Each end of the robot's front bumper hangs on a steel shoe that swings 6° about an upright pin and trips a switch. Design the bearing piece between shoe and pin.

Measure from the top of the chassis horn that holds the pin. The pin is 15.96 mm thick and stands 60 mm above the horn. The shoe is 6 mm steel plate; its rear face lies 12.5 mm in front of the pin's axis and reaches from 2 to 86 mm up. The bumper's nose is 680 mm ahead of the pin, and should not sag visibly through play. A stalled robot pushes with 500 N. Movement is rare, the floor is dusty, and nobody will grease it. Yearly need: 600.

Wear is no issue here: 500 N on 16 × 59 mm is 0.5 MPa, and the shoe moves only on a bump. So plain steel on the pin will do, without a bush. What counts is guidance, and I use nearly the whole pin: 59.8 mm long, just short of its 60 mm. With 0.04 mm of play the nose can drop 0.04 / 59 × 680, about 0.5 mm.

The outside is 25 mm, so the hub just touches the plate's rear face and can be welded along both sides of that line. I face and drill it from bright S235 bar. Welding on one side pulls a bore out of round, so the final 16 mm is reamed afterwards. Both mouths open to 17 mm, to lead the pin in from either end.

The part in OpenSCAD (millimetres):

```openscad
// Shoe hub.

$fn = 96;

shoe_pin = 16;
shoe_hub = [25, 60];

// Revolves the half section through the points [diameter, z] about z.
module turned(points) {
    rotate_extrude()
        polygon([for (p = points) [p[0] / 2, p[1]]]);
}

bore = shoe_pin;

d = shoe_hub[0];
length = shoe_hub[1] - 0.2;
mouth = shoe_pin + 1;
lead = (mouth - bore) / 2;

turned([
    [mouth, 0],
    [d - 1, 0],
    [d, 0.5],
    [d, length - 0.5],
    [d - 1, length],
    [mouth, length],
    [bore, length - lead],
    [bore, lead]
]);
```
